We need buoyancy high on each flank of a pool cleaner: at least 0.7 N of lift per side, down to 3 m depth in chlorinated water. The piece lies against a flat upright wall, under a cover whose inner face is 20 mm away.

Positions are from the middle of the wall, heights from the pool floor. Two cover bosses, up to 8.8 mm across, cross the gap at ±32, height 138. The cover's floor is at height 87. Its vents start at 162, and air must reach them. A wheel arch cuts in from each end: a circle of 84 mm radius, centred at ±141 and height 81. Nothing may press on the arches. There is no load but its own lift. We build 40,000 a year.

Only displaced water counts here, so the piece is a plain plate of closed-cell foam, cut from 15 mm sheet on a steel-rule die. A flat outline needs no mould.

The outline follows the free space between the arches. It is 100 mm wide at the bottom, at height 92, and 152 mm at the top, and stays about 7 mm clear of both arches. It stops at height 155, which leaves 7 mm for air below the vents. Two 10 mm holes pass over the bosses with at least 0.6 mm all round.

The area is about 7,600 mm². At 12 mm thick that would be 91 cm³, or 0.9 N of lift before the foam's own weight and its squeeze at depth. At 3 m the pressure is 1.3 times that at the surface, and a soft foam shrinks almost as its gas does: 0.9 / 1.3 = 0.69 N. Its own weight, at 30 kg/m³, takes another 0.03 N. So a 12 mm plate can fall to 0.66 N, 0.04 N short of the need.

The sheet is therefore 15 mm thick. That gives 114 cm³ and 1.12 N, or 0.86 N at 3 m. A foam of up to 100 kg/m³ weighs at most 0.11 N, which leaves 0.75 N. The plate fills three quarters of the 20 mm gap and has 5 mm to spare, so the cover never squeezes it.

The part in FreeCAD (millimetres):

```python
"""Side foam, drawn lying flat: X runs along the wall from its middle, Y is the height above the pool floor, Z points from the wall to the cover."""

import math
import FreeCAD as App
import Part
from FreeCAD import Vector

COVER_SCREWS = [(-32, 138), (32, 138)]
SIDE_FOAM_T = 15  # water squeezes the foam at 3 m, where 12 would lift too little
SIDE_FOAM_HOLE = 10


def outline(corners):
    """A closed wire through corners (x, y), each rounded if it has a radius."""
    edges, ends = [], []
    for k, (x, y, *radius) in enumerate(corners):
        here = Vector(x, y, 0)
        back, ahead = ((Vector(*corners[j % len(corners)][:2], 0) - here).normalize() for j in (k - 1, k + 1))
        half = math.acos(max(-1, min(1, back.dot(ahead)))) / 2
        run = radius[0] / math.tan(half) if radius else 0
        middle = here + (back + ahead).normalize() * (radius[0] / math.sin(half) - radius[0]) if radius else None
        ends.append((here + back * run, middle, here + ahead * run))
    for (start, middle, end), following in zip(ends, ends[1:] + ends[:1]):
        if middle is not None:
            edges.append(Part.Arc(start, middle, end).toShape())
        if (following[0] - end).Length > 1e-6:
            edges.append(Part.LineSegment(end, following[0]).toShape())
    return Part.Wire(edges)


def mirrored(half):
    """A whole outline from its right half."""
    return half + [(-x, *rest) for x, *rest in reversed(half) if x]


def side_foam_outline():
    return mirrored([(50, 92, 6), (56, 120, 30), (76, 146, 3), (76, 155, 3)])


foam = Part.Face(outline(side_foam_outline())).extrude(Vector(0, 0, SIDE_FOAM_T))
foam = foam.cut([Part.makeCylinder(SIDE_FOAM_HOLE / 2, SIDE_FOAM_T, Vector(x, y, 0)) for x, y in COVER_SCREWS])

result = foam
Part.show(result)
```
